A drone's cargo box, 300 mm long, 144 mm wide and 84 mm high, is pushed in sideways through a door and rests on two angle rails, one under each end. Each rail is 130 mm long, with a foot 40 mm wide and an upright of 20 mm. The upright's face stands 24 mm from the end of the centred box. Past the rail's far end there is room up to the aircraft's skin, 81 mm from the rail's middle at its nearest. The part wanted fills the space between upright and box on each rail, leads the box in straight, and stops it when its middle is over the rail's middle. The box must still rest on the foot. Box and goods weigh 6.3 kg and may push sideways with 1 g. We need 300 a year, two for each aircraft.

I cut the guide from 6 mm plywood by laser and bond it into the rail's corner. Wood slides quietly on the thin metal box, and a flat piece can be turned over to serve the opposite rail.

It is 23 mm wide, so the box has 1 mm of play at each end and still rests on about 14 mm of rail. At the door's side the edge falls back 4 mm over the last 15 mm, so that a box held slightly askew finds its way in.

At the far end a finger 5 mm wide reaches 8 mm out behind the box. It stands 73 mm from the rail's middle, half the box's width plus 1 mm. Two fingers share 62 N. At 31 N and a lever of about 5.5 mm, the finger's root sees 7 MPa. The guide runs 13 mm past the rail to carry it, and ends 78 mm from the rail's middle, 3 mm short of the skin.

The model, in CadQuery:

```python
"""Cargo guide. Lies in a rail's corner; the box slides along it, up to its finger."""

import cadquery as cq

thick_ply = 4
deck_ply = 6
bay_y = -170
door_centre = (7.5, -69)
cargo_size = (144, 300, 84)
rail_wall = 1.5
cargo_play = 1
half_ply = thick_ply / 2
rail_length = 130

width = door_centre[0] - cargo_size[1] / 2 - cargo_play - (bay_y + half_ply + rail_wall)
stop, mouth = -cargo_size[0] / 2 - cargo_play, rail_length / 2

result = (
    cq.Workplane("XY")
    .polyline([
        (stop - 5, 0),
        (mouth, 0),
        (mouth, width - 4),
        (mouth - 15, width),
        (stop, width),
        (stop, width + 8),
        (stop - 5, width + 8),
    ])
    .close()
    .extrude(deck_ply / 2, both=True)
)
```
